- Carries the power connector above a servo motor's housing and gives its wires room. Datum: the housing's flat top, on the connector's axis.
- Housing: four M3 threads on a 31.75 mm square, shared with the connector's screws. The flat is 44 mm wide and ends 26 mm to the rear.
- Inside: a wire slot 12 x 20 mm centred 14.5 mm to the rear; an earth lug 2 mm to the rear and 7.5 mm aside, pointing forward; a pin 2 mm high, 15 mm forward.
- Connector: 41 mm square flange, body 31.5 mm across, solder cups 10.5 mm below its seat, rim 20.7 mm above it and at most 60 mm above the flat.
- Four wires, 2.4 mm thick, bend radius 7.3 mm, with 35 mm of slack.
- Rubber gaskets 1 mm thick, above and below, squeezed by a fifth, and a bonded seal under each screw's head. IP65.
- The connector's shell must be earthed to the housing.
- 20,000 a year.

Wire room sets the height. At 24.2 mm, plus the squeezed gaskets, the solder cups end 15.3 mm above the housing, enough for a wire to turn twice at 7.3 mm radius. The connector's rim is then 46.5 mm up. The nose reaches 32 mm forward, against 23 mm to the rear, because the slack has to loop somewhere.

A screw through two rubber gaskets neither earths nor clamps reliably. Round each screw, therefore, a land 0.8 mm high stands on both faces. The lands meet bare metal, carry the earth path, and stop each 1 mm gasket at 0.8 mm. They are masked when the part is painted.

It is die-cast in A380 with every hole to size, so it needs no machining. Walls are 2.4 mm and the top 2.5 mm. The sides slope inward, and the screw holes taper from 4.8 mm at the foot to 3.4 mm at the top, so the die releases the part.

The part in build123d (millimetres):

```python
"""Pedestal. z = 0 is the underside of its walls, 0.8 above the housing's flat; x points forward."""

import math
from build123d import *

CLEARANCE = {3: 3.4, 5: 5.5}
GASKET_SET = 0.8
POWER = dict(flange=41, holes=31.75, thread=34.9, rim=33, bore=30.3, rear=31.5, top=111, cap=39.3, pin=2.4)
PEDESTAL_H, PEDESTAL_WALL, PEDESTAL_TOP_T, PEDESTAL_R = 24.2, 2.4, 2.5, 3
PEDESTAL_FOOT = dict(half=21.7, rear=-23, cheek=29.5, nose=32.3)
PEDESTAL_TOP = dict(half=20.5, rear=-21, cheek=25, nose=27.3)
PEDESTAL_HOLE, PEDESTAL_BOSS_D = 32.5, 9
FOOT_LAND_D = 7
TOP_LAND_D = 5.8
ABOVE = (Align.CENTER, Align.CENTER, Align.MIN)
BELOW = (Align.CENTER, Align.CENTER, Align.MAX)


def polar(radius, degrees):
    return radius * math.cos(math.radians(degrees)), radius * math.sin(math.radians(degrees))


def circle_of(pcd, count, first=0):
    return [polar(pcd / 2, first + 360 * k / count) for k in range(count)]


def square_of(side):
    return circle_of(side * math.sqrt(2), 4, 45)


def outline(corners, plane=Plane.XY):
    """A sketch through corners (x, y) or (x, y, radius)."""
    with BuildSketch(plane) as sketch:
        with BuildLine():
            Polyline(*[c[:2] for c in corners], close=True)
        make_face()
        for radius in sorted({c[2] for c in corners if len(c) > 2} - {0}):
            places = [c[:2] for c in corners if c[2:] == (radius,)]
            fillet([v for v in sketch.vertices() if any(math.dist((v.X, v.Y), p) < 1e-5 for p in places)], radius)
    return sketch.sketch


def pedestal_outline(size, z, inset=0):
    """Straight sides and back, and a bowed nose at the front (+x)."""
    half, rear, cheek, nose = size["half"] - inset, size["rear"] + inset, size["cheek"] - inset, size["nose"] - inset
    with BuildSketch(Plane.XY.offset(z)) as sketch:
        with BuildLine():
            Polyline((cheek, half), (rear, half), (rear, -half), (cheek, -half))
            ThreePointArc((cheek, -half), (nose, 0), (cheek, half))
        make_face()
        fillet(sketch.vertices(), max(PEDESTAL_R - inset, 1))
    return sketch.sketch


def pedestal_room():
    """The room for the leads, less the four columns that the screws pass through."""
    ceiling, far = PEDESTAL_H - PEDESTAL_TOP_T, PEDESTAL_FOOT["nose"]
    near, wide = (POWER["holes"] - PEDESTAL_BOSS_D) / 2, (POWER["holes"] + PEDESTAL_BOSS_D) / 2
    with BuildPart() as room:
        loft([pedestal_outline(PEDESTAL_FOOT, 0, PEDESTAL_WALL), pedestal_outline(PEDESTAL_TOP, ceiling, PEDESTAL_WALL)])
        fillet(room.faces().sort_by(Axis.Z)[-1].edges(), 0.8)
        for side in (-1, 1):
            for x0, x1 in ((-far, -near), (near, wide)):
                column = [(x0, side * near, 4), (x1, side * near, 4), (x1, side * far, 0), (x0, side * far, 0)]
                extrude(outline(column[::side], Plane.XY.offset(ceiling)), amount=-ceiling, taper=1.8, mode=Mode.SUBTRACT)
    return room.part


ceiling, screws = PEDESTAL_H - PEDESTAL_TOP_T, square_of(POWER["holes"])
with BuildPart() as pedestal:
    loft([pedestal_outline(PEDESTAL_FOOT, 0), pedestal_outline(PEDESTAL_TOP, PEDESTAL_H)])
    fillet(pedestal.faces().sort_by(Axis.Z)[-1].edges(), 0.5)
    add(pedestal_room(), mode=Mode.SUBTRACT)
    with Locations((0, 0, ceiling)):
        Cone(PEDESTAL_HOLE / 2 + 0.15, PEDESTAL_HOLE / 2, PEDESTAL_TOP_T, align=ABOVE, mode=Mode.SUBTRACT)
    with Locations(*screws):
        Cone(FOOT_LAND_D / 2 - 0.05, FOOT_LAND_D / 2, GASKET_SET, align=BELOW)
    with Locations(*[(x, y, PEDESTAL_H) for x, y in screws]):
        Cone(TOP_LAND_D / 2, TOP_LAND_D / 2 - 0.05, GASKET_SET, align=ABOVE)
    with Locations(*[(x, y, -GASKET_SET) for x, y in screws]):
        Cone(CLEARANCE[3] / 2 + 0.7, CLEARANCE[3] / 2, PEDESTAL_H + 2 * GASKET_SET, align=ABOVE, mode=Mode.SUBTRACT)

result = pedestal.part
```
